A ball screw's thrust bearings, a matched pair with 28 mm outer diameter, sit in a bore in an aluminium block, and this piece closes the bore and clamps their outer rings. A shim behind the rings brings them up to it. The block has four M4 threads, 10 mm deep, on a 26.9 mm square round the screw's axis. The screw's lock nut, 18 mm across flats, is tightened first, and the piece must pass over it afterwards; a 16 mm spacer then turns inside it. The block stands in a channel whose floor is 23 mm below the axis and whose walls are 28 mm to each side. Thrust reaches 1,050 N either way. 200 a year.

The cap is a flat 40 mm square with 4 mm corners, laser-cut from 5 mm S235, drilled, tumbled and blackened. It needs no turned spigot, because the shim takes up the depth of the bore. The square clears the channel's floor by 3 mm.

The centre hole has to pass the lock nut, which measures 20.8 mm over its corners, and still cover the outer ring. At 23 mm it leaves 1.1 mm round the nut and bears on the ring's outer 2.5 mm. The turning spacer has 3.5 mm of air all round.

The 1,050 N push at about 12.8 mm radius and are held by screws at 19 mm. That is 1,050 x 6.2 = 6,500 N mm, spread over about 100 mm of circumference. At 5 mm thickness the bending stress is about 16 MPa. Four 4.5 mm holes take M4 x 12 screws, with 7 mm in the block.

CAD program (build123d, mm):

```python
"""Bearing cap."""

from build123d import *

CLEAR = {3: 3.4, 4: 4.5, 5: 5.5, 6: 6.6, 8: 9, 10: 11}
NUT_SQUARE = 26.9
CAP_T = 5
CUT = Mode.SUBTRACT
SIDES = (-1, 1)
AXES = {"X": Vector(1, 0, 0), "Y": Vector(0, 1, 0), "Z": Vector(0, 0, 1)}


def toward(way):
    return AXES[way[1]] * (1 if way[0] == "+" else -1)


def spot(axis, level, point):
    """The point at level on the axis, with the two other coordinates in their order."""
    a, b = point
    return {"X": (level, a, b), "Y": (a, level, b), "Z": (a, b, level)}[axis]


def on(way, level, points=((0, 0),)):
    """Places on a face that looks along way, with z out of the metal."""
    return [Plane(spot(way[1], level, p), x_dir=AXES["Y" if way[1] == "X" else "X"], z_dir=toward(way)).location for p in points]


def grid(first, second):
    return [(a, b) for a in first for b in second]


def four(size, *centres):
    """The corners of a rectangle about each centre."""
    return [(a + i * size[0] / 2, b + j * size[1] / 2) for a, b in centres or [(0, 0)] for i, j in grid(SIDES, SIDES)]


def both(half, middle=0):
    return middle - half, middle + half


def outline(corners):
    """A polygon; a third number rounds that corner."""
    area = sum(a[0] * b[1] - a[1] * b[0] for a, b in zip(corners, corners[1:] + corners[:1]))
    with BuildSketch() as sketch:
        Polygon(*[c[:2] for c in (corners if area > 0 else corners[::-1])], align=None)
        for radius in sorted({c[2] for c in corners if len(c) > 2}):
            fillet([sketch.vertices().sort_by_distance((*c[:2], 0))[0] for c in corners if c[2:] == (radius,)], radius)
    return sketch.sketch


def panel(a, b, radius):
    return outline([(a[0], b[0], radius), (a[1], b[0], radius), (a[1], b[1], radius), (a[0], b[1], radius)])


def prism(sketch, axis, span, mode=Mode.ADD):
    plane = {"X": Plane.YZ.offset(span[0]), "Y": Plane.XZ.offset(-span[0]), "Z": Plane.XY.offset(span[0])}[axis]
    extrude(plane * sketch, amount=span[1] - span[0], dir=AXES[axis], mode=mode)


def rod(d, axis, span, centres=((0, 0),), mode=Mode.ADD):
    with Locations(*on("+" + axis, sum(span) / 2, centres)):
        Cylinder(d / 2, abs(span[1] - span[0]), mode=mode)


def holes(d, axis, span, centres=((0, 0),)):
    rod(d, axis, span, centres, CUT)


with BuildPart() as cap:
    prism(panel(both(20), both(20), 4), "X", (0, CAP_T))
    holes(23, "X", (0, CAP_T))
    holes(CLEAR[4], "X", (0, CAP_T), four((NUT_SQUARE, NUT_SQUARE)))

result = cap.part
```
